- Runs in a pulling hydraulic cylinder that balances a robot's arm. Oil presses on the rod's side only; the other side is dry and vented.
- Barrel bore: 105. Stroke: 330.
- Datum: the piston's dry face, z = 0. The barrel's end plug comes to z = −4 when the rod is fully in.
- Rod: M48 × 1.5 thread from its tip at z = 10 to z = 44, then Ø49.94 from z = 49. It must be locked tight and oil-tight.
- At the far end of the stroke the front of the piston enters a Ø72 room by a few millimetres.
- Pull: 137 kN with the robot's arm level, 234 kN if pressure reaches the 350 bar limit.
- Life counts in years, so metal must not rub on metal.
- Quantity: 150 a year.

Thread length settles the shape. The piston proper is 42 mm long, and I add a hub of Ø66 × 18 on the oil side so that the thread and a seal both fit. Thirty millimetres of M48 thread see about 62 MPa in shear at 137 kN, and 106 at 234 kN.

The rod's tip is tightened against a floor 10 mm thick, which preloads the thread. An O-ring groove near the hub's mouth seals on the rod's full diameter and keeps oil out of the thread. A 22 mm hole in the floor vents the tip to the dry side.

A preload of 137 kN takes about 0.8 kN m, and smooth round faces alone give nothing to hold the piston by. So the dry face has two Ø12 holes, 12 mm deep, on a 74 mm circle, for a pin spanner. Each pin carries about 11 kN, and at least 6 mm of steel is left between the holes and the thread's relief or the seal's groove.

The outside is Ø104.6, 0.2 mm clear of the barrel all round. Two grooves hold 1.5 mm guide tapes that carry the side load, and the pressure seal sits between them.

C45 is strong enough and turns well. Outside, grooves, seal bore and thread are cut in one chucking, so they share one axis.

The part in build123d (millimetres):

```python
"""Piston. Its dry face, the brief's z = 0, lies at z = 140 here; the oil side is up."""

from collections import namedtuple
from build123d import *

LEAD = 1  # lead-in chamfer
BARREL_BORE = 105
ROD_D = 50
ROD_THREAD = 48
FINE_PITCH = 1.5
PISTON_Z, PISTON_FLOOR, PISTON_HUB = (140, 182), 150, (66, 200)
Turned = namedtuple("Turned", "outside inside threads", defaults=((), ()))


def plain(d, z0, z1, lead=LEAD):
    """A diameter from z0 to z1 with both ends chamfered; a negative lead opens a bore."""
    return [(d / 2 - lead, z0), (d / 2, z0 + abs(lead)), (d / 2, z1 - abs(lead)), (d / 2 - lead, z1)]


def turned(shape, *cuts):
    inside = list(shape.inside) or [(0, shape.outside[0][1]), (0, shape.outside[-1][1])]
    with BuildPart() as piece:
        with BuildSketch(Plane.XZ):
            Polygon(*shape.outside, *inside[::-1], align=None)
        revolve(axis=Axis.Z)
        if cuts:
            add(list(cuts), mode=Mode.SUBTRACT)
    return piece.part


def seat_mouth(d, z, way):
    """The lead-in of a bore that opens at z and runs on that way."""
    return [(d / 2 + LEAD / 2, z), (d / 2, z + way * LEAD / 2)][::way]


def seat_floor(d, through_d, z, way):
    return [(d / 2, z), (through_d / 2, z)][::way]


def grooved(d, floor_d, z0, z1):
    return [(d / 2, z0), (floor_d / 2, z0), (floor_d / 2, z1), (d / 2, z1)]


RELIEF = 5
GUIDE_GAP = 0.4
TAPE_THICK = 1.5
PISTON_GROOVE = (BARREL_BORE - 15.5, 158, 164.3)
STEM_GROOVE = (ROD_D + 3.9, 192, 195.4)
PISTON_TAPES = [(BARREL_BORE - 2 * TAPE_THICK, z, z + 8.2) for z in (147, 168)]
PISTON_D = BARREL_BORE - GUIDE_GAP
ROD_FROM = PISTON_HUB[1] - 11
PISTON_VENT = 22
PISTON_RELIEF = (ROD_THREAD + 1, PISTON_FLOOR, PISTON_FLOOR + 4)
PISTON = Turned([*plain(PISTON_D, *PISTON_Z)[:2], *[corner for groove in (PISTON_TAPES[0], PISTON_GROOVE, PISTON_TAPES[1]) for corner in grooved(PISTON_D, *groove)], *plain(PISTON_D, *PISTON_Z)[2:],
                 (PISTON_HUB[0] / 2, PISTON_Z[1]), *plain(PISTON_HUB[0], PISTON_Z[1], PISTON_HUB[1])[2:]],
                [(PISTON_VENT / 2, PISTON_Z[0]), (PISTON_VENT / 2, PISTON_FLOOR), *grooved(ROD_THREAD, *PISTON_RELIEF)[1:], *seat_floor(ROD_D, ROD_THREAD, ROD_FROM - RELIEF, -1), *grooved(ROD_D, *STEM_GROOVE),
                 *seat_mouth(ROD_D, PISTON_HUB[1], -1)],
                [(False, ROD_THREAD, FINE_PITCH, ROD_FROM - RELIEF, PISTON_RELIEF[2])])

# Two holes in the dry face, by which a pin spanner holds the piston while the rod is tightened
SPANNER_D, SPANNER_DEEP, SPANNER_CIRCLE = 12, 12, 74
SPANNER_HOLES = [Pos(side * SPANNER_CIRCLE / 2, 0, PISTON_Z[0] - 1) * Solid.make_cylinder(SPANNER_D / 2, SPANNER_DEEP + 1) for side in (1, -1)]

result = turned(PISTON, *SPANNER_HOLES)
```
